Moving end of a vacuum bellows, clamped between a valve's stem and its piston.
- Datum: the stem's shoulder, 10 mm outside, with a 7.95 mm shank above it.
- Piston: its flat crown rests 5.5 mm above the datum. A 3 mm dowel stands 2.6 mm out of it, 8 mm off the axis.
- The dowel sets the direction of the gate on the stem's far end; the stem may turn by no more than 0.5° against the piston.
- Bellows: 24 mm outside, 0.08 mm diaphragms, welded by its outer edge at the datum's height.
- Loads: 2.5 kN of clamping, plus 535 N of closing thrust.
- Vacuum below, air above; the joint to the stem must be tight. Baked at 200 °C.
- Quantity: 500 a year.

This ring seals, carries thrust and keeps the gate square. It is turned from 316L, like the bellows that is welded to it.

The 8 mm bore fits the shank, and the ring bears on the shoulder over π/4 × (10² − 8²) = 28 mm². Clamping and thrust together give about 107 MPa there, which annealed 316L bears. Bare contact would leak, so the ring is laser-welded to the stem all round the shoulder's edge, on the vacuum side, before the bellows goes on.

A groove 1.5 mm deep leaves a 0.8 mm lip at the lower edge, thin enough to melt together with a 0.08 mm diaphragm.

The dowel enters a blind hole of 3.05 mm, 3 mm deep, so it doesn't touch the bottom and the vacuum wall stays closed. With 0.05 mm of play at 8 mm radius, the stem can turn by 0.36° in all. The hole is reamed after welding, in line with the stem's fork, since welding could shift it.

The part in FreeCAD (millimetres):

```python
"""Stem ring. Upper end of the bellows; it passes the closing force to the stem's shoulder."""

import FreeCAD as App
import Part
from FreeCAD import Vector

FIT = 0.05
DOWEL_D = 3
BELLOWS_D = 24
RING_H, LIP_T, LIP_GROOVE = 5.5, 0.8, 1.5
SHANK_D = 8
KEY_AT = 8
KEY_DEPTH = 3


def ring(outer, bore, height, z=0):
    base = Vector(0, 0, z)
    return Part.makeCylinder(outer / 2, height, base).cut(Part.makeCylinder(bore / 2, height, base))


p = ring(BELLOWS_D, SHANK_D, RING_H)
# the groove's cutter runs 1 mm past the rim
p = p.cut(ring(BELLOWS_D + 2, BELLOWS_D - 2 * LIP_GROOVE, LIP_GROOVE, LIP_T))
# reamed after welding, in line with the stem's fork
p = p.cut(Part.makeCylinder((DOWEL_D + FIT) / 2, KEY_DEPTH, Vector(0, KEY_AT, RING_H - KEY_DEPTH)))

result = p.removeSplitter()
Part.show(result)
```
